A clear hinged lid keeps people from pressing a breaker's electric close button by accident. This part carries the lid on the control panel. Sizes count from the button's axis, at the panel's face.

- Button collar: 29 mm round at the panel, slightly tapered, 14 mm high.
- Panel: flat up to 21 mm above and 18 mm to the left. Its neighbours leave 20 mm to the right, 24 left, 31 below and 33 above.
- Lid: 35 mm round; it closes 3 mm off the panel. Its two knuckles lie 8 to 10.3 mm either side of centre. They swing 156° on a 2 mm slotted spring pin, 28 mm long, 21 mm above the axis and 6.5 mm off the panel.
- A wire seal must lock the lid. The lid's eye lies 0 to 2 mm left of centre, with its hole 21.5 mm below the axis and 9 mm off the panel.
- Moved by a finger, indoors. 4,000 a year.

The lid needs a hinge and a sealing point, both placed exactly about the button. The collar is already there, so I let it do the locating: a 3 mm plate with a 29.2 mm hole slips over it with 0.1 mm play a side. The flat back can be glued to the panel, which then needs no more holes; only its top 3.5 mm, under the hinge, hangs over the panel's edge.

- Two ears, about 3 mm thick, stand just outside the lid's knuckles with 0.2 mm between. Their 2.1 mm holes take a plain 2 mm pin freely, and the lid turns on it.
- Below the button the plate runs out into a short tongue. Its eye stands 0.2 mm beside the lid's, so one wire passes through both.
- The ring is 35 mm wide, like the lid, and stays 2.5 mm clear of the neighbour on the right.

Clear polycarbonate matches the lid, and is tough enough for knocks. But it cracks in time under a lasting strain above about 0.5%, which is 0.01 mm on a 2 mm hole, and the slotted pin is at least 0.3 mm oversize before it is pressed in. The ears could crack and drop the lid. Wider holes in the ears alone wouldn't cure that, as the slotted pin would still spring open in the lid's holes, which are 2.2 mm. So I ask the pin's designer for a plain ground one instead, 2 mm by 28 mm. Moulded holes vary by about 0.05 mm, and a 2 mm hole that much too small would be strained by 2.5%; at 2.1 mm the ears never squeeze the pin. It stands 0.5 mm out of each ear, and at one of these ends a drop of glue that suits polycarbonate keeps it from sliding out. The glue must be thick, so that it doesn't creep through to the lid. The model below shows only the pin's holes, not the pin or its glue. Ears, eye and ring come out of one injection mould.

The model, in OpenSCAD:

```openscad
// Guard base. The button's axis lies at y = 0, z = 207, and the panel's face at x = -3.
// -x points to the operator, +y to the left and +z up.

$fn = 96;

SIDES = [-1, 1]; // right, left
PLAY = 0.1; // play round the collar, a side
PANEL_X = -3; // the raised control panel
GUARD_Z = 207;
COLLAR_D = 29;
GUARD_HINGE = [-9.5, GUARD_Z + 21]; // x, z
GUARD_SEAL = [-12, GUARD_Z - 21.5];
HINGE_HOLE = 2.1; // free of the plain 2 mm pin, so that the ears aren't strained

face = PANEL_X - 3;
z = GUARD_HINGE[1];
thickness = PANEL_X - face;
draft = 1;
collar_draft = 0.75;
root_r = 0.4; // fillets along the roots of the lugs
sink = 1; // depth of the lugs' roots in the plate
eps = 0.01;

// A drafted disc of the plate, widest at the panel.
module disc(y, z, r) {
    translate([PANEL_X, y, z])
        rotate([0, -90, 0])
            cylinder(h = thickness, r1 = r, r2 = r - thickness * tan(draft), $fn = 192);
}

// Section of a lug that rises from x = 0 towards -x, with draft on both sides.
module taper(width, length) {
    tip = width / 2 - length * tan(draft);
    polygon([
        [sink, -width / 2], [sink, width / 2], [0, width / 2],
        [-length, tip], [-length, -tip], [0, -width / 2]
    ]);
}

// The same section with fillets at its root.
module filleted_taper(width, length) {
    offset(r = -root_r)
        offset(delta = root_r) {
            taper(width, length);
            translate([0, -width / 2 - 0.5])
                square([sink, width + 1]);
        }
}

// A lug on the plate: its side view, drawn in x and z, cut to the filleted section.
module lug(y, z, width, length, height) {
    intersection() {
        translate([face, y, z - height / 2 - 1])
            linear_extrude(height + 2)
                filleted_taper(width, length);
        translate([0, y, 0])
            rotate([90, 0, 0])
                linear_extrude(width + 4, center = true)
                    children();
    }
}

// A hole for a pin across the part.
module pin_hole(centre, d) {
    translate([centre[0], 0, centre[1]])
        rotate([90, 0, 0])
            cylinder(h = 40, d = d, center = true);
}

difference() {
    union() {
        difference() {
            hull() {
                disc(0, GUARD_Z - 21, 5);
                disc(0, GUARD_Z, 17.5);
                for (s = SIDES)
                    disc(s * 15.5, GUARD_Z + 22.5, 2);
            }
            // collar
            translate([PANEL_X + eps, 0, GUARD_Z])
                rotate([0, -90, 0])
                    cylinder(
                        h = thickness + 2 * eps,
                        r1 = COLLAR_D / 2 + PLAY + eps * tan(collar_draft),
                        r2 = COLLAR_D / 2 + PLAY - (thickness + eps) * tan(collar_draft),
                        $fn = 192
                    );
        }

        // hinge eyes
        for (s = SIDES)
            lug(s * 12, z, 3, 7, 8)
                hull() {
                    translate(GUARD_HINGE)
                        circle(2.8);
                    translate([face, z - 3])
                        square([sink, 6]);
                }

        // eye for a seal
        lug(-1.25, GUARD_SEAL[1], 2.1, 10, 7)
            translate([face, GUARD_SEAL[1]])
                taper(7, 10);
    }

    pin_hole(GUARD_HINGE, HINGE_HOLE);
    pin_hole(GUARD_SEAL, 2);
}
```
